The steel lid plate of a benchtop centrifuge needs an outer cover that people press on with up to 70 N at the front edge and wipe with 70% ethanol; the cabinet, 720 mm wide, holds mains electrics and a flammable refrigerant. The plate measures 700 × 573 mm, its side edges are turned up 16 mm, and from the middle of its rear edge, at its upper face, the 6.6 mm fixing holes lie 323 mm to either side and 531 mm forward, and 280 mm to either side and 34 mm forward; a round sight pane, 28 × 2 mm, is centred 68 mm to the right and 268 mm forward. Hinges 90 mm wide, centred 228 mm to either side, rise 3 mm above the plate at the rear and let the lid open by 70° about an axis 1.5 mm forward of the datum and 5 mm below it, a 25 mm high beam crosses the plate, its middle 57 mm forward, the deck is 16 mm below the datum, the machine's height limit 104 mm above it, and 3,000 covers are needed a year.

A large visible shell at 3,000 a year suits injection moulding, and flame-rated ABS suits the electrics below. The wall is about 3.5 mm, so it cools evenly.

The sides lean by 4° and the front by 18°, which frees the shell from its mould. The top is a shallow crown of 6 m radius, since a flat skin 700 mm wide would give more under the hand.

The lower edge hangs 13 mm below the plate's upper face. It hides the plate's rim and is 3 mm off the deck when shut, so the cover never holds the lid off its seal. As the lid opens, though, the rear edge swings down. At the same height as the rest it would come to 0.4 mm above the deck, and the screws' 0.8 mm of play in the plate's holes could make it scrape. So it ends 2 mm higher, from one rear corner to the other, which leaves 1.2 mm at worst.

Four bosses reach down to the plate and take M5 inserts. Their cores are 34 or 40 mm deep, to limit sink marks on top. Their walls grow from 2.3 mm at the plate to 3.1 mm at the skin, well over the usual 60% of its 3.5 mm, so marks may still show; a grained top would hide faint ones. The cores' mouths are 6.4 mm wide, about what common M5 heat-set inserts need; 6 mm would be 0.4 mm too tight. They must be checked against the chosen insert's size before the mould is cut.

Round the window the crown dips to the pane, which lies flush in a 28.3 mm recess on a ledge 1.3 mm thick. Two rear notches, 94 mm wide at the lower edge, clear the hinges by at least 1 mm a side.

The part in CadQuery (millimetres):

```python
"""Lid cover, drawn shut in the machine's coordinates: the front faces -Y, and the middle of the plate's rear edge, at its upper face, is at (0, 286, 316)."""

import cadquery as cq

WIDTH, FRONT, REAR = 720, -300, 295
TRAY_T = 3
SIDE = WIDTH / 2 - TRAY_T
SHELL = 3.5
BOSS_D, INSERT_D, INSERT_L = 11, 6.4, 8
AXIS_X, AXIS_Y = 68, 18
LID_Z = 313
LID_T = 3
COVER_Z, COVER_TOP, COVER_REAR, COVER_R, CROWN_R, CROWN_Y, BLEND_R = 303, 370, 291.5, 26, 6000, 60, 20
REAR_RISE = 2  # the rear edge ends higher, to clear the deck as the lid opens
LID_SCREWS = [(-323, -245, 34), (323, -245, 34), (-280, 252, 40), (280, 252, 40)]  # x, y, depth of the boss's core
PANE_D = 28
PANE_T = 2
SIGHT_D = 24
DISH_Z = 366
DISH_R = 450
HINGE_X = 228
LEAF_W = 90
SIDES = (-1, 1)


def bore(d, z0, z1):
    return cq.Workplane(origin=(AXIS_X, AXIS_Y, z0)).circle(d / 2).extrude(z1 - z0)


def boss(depth):
    """A drafted boss from z = 0 up, cored for a heat-set insert."""
    r = INSERT_D / 2
    return (
        cq.Workplane("XZ")
        .polyline([
            (r, 0), (BOSS_D / 2, 0), (BOSS_D / 2 + 0.6, 60), (0, 60),
            (0, depth), (r - 0.01 * depth, depth), (r, INSERT_L),
        ])
        .close()
        .revolve(360, (0, 0, 0), (0, 1, 0))
    )


def cover_body(inset):
    """The cover as a solid, inset from its outer faces: leaning sides blended into a crown, dished round the window."""
    sections = []
    for z, half, y0, y1 in ((COVER_Z, SIDE, FRONT + 3, COVER_REAR), (COVER_TOP + 2, SIDE - 5, FRONT + 26, COVER_REAR - 4)):
        section = (
            cq.Sketch()
            .rect(2 * (half - inset), y1 - y0 - 2 * inset)
            .vertices()
            .fillet(COVER_R - inset)
            .reset()
        )
        sections.append(section.moved(cq.Location(cq.Vector(0, (y0 + y1) / 2, z))))

    # the spheres' poles and seams lie clear of the cover
    crown = cq.Workplane(
        cq.Plane(origin=(0, CROWN_Y, COVER_TOP - CROWN_R), xDir=(0, 0, -1), normal=(0, -1, 0))
    ).sphere(CROWN_R - inset)
    dish = cq.Workplane(
        cq.Plane(origin=(AXIS_X, AXIS_Y, DISH_Z + DISH_R), xDir=(0, 0, 1), normal=(0, -1, 0))
    ).sphere(DISH_R + inset)

    return (
        cq.Workplane()
        .placeSketch(*sections)
        .loft(ruled=True)
        .intersect(crown)
        .faces("%SPHERE")
        .edges()
        .fillet(BLEND_R - inset)
        .cut(dish)
    )


hinge_notches = (
    cq.Workplane("XZ", origin=(0, REAR, 0))
    .placeSketch(
        cq.Sketch()
        .push([(s * HINGE_X, COVER_Z + 18 / 2) for s in SIDES])
        .trapezoid(LEAF_W + 4, 18, 87)
        .reset()
    )
    .extrude(12)
)

# its front end slopes, so that the mould's halves close on it without rubbing
rear_relief = (
    cq.Workplane("YZ")
    .polyline([
        (REAR - 13, COVER_Z - 1), (REAR, COVER_Z - 1),
        (REAR, COVER_Z + REAR_RISE), (REAR - 10, COVER_Z + REAR_RISE),
    ])
    .close()
    .extrude(WIDTH / 2, both=True)
)

room = cover_body(SHELL)
for x, y, depth in LID_SCREWS:
    room = room.cut(boss(depth).translate((x, y, LID_Z + LID_T)))

cover = (
    cover_body(0)
    .cut(room)
    .cut(bore(SIGHT_D, LID_Z, COVER_TOP))
    .cut(bore(PANE_D + 0.3, DISH_Z - PANE_T, COVER_TOP))
    .cut(hinge_notches)
    .cut(rear_relief)
)

result = cover
```
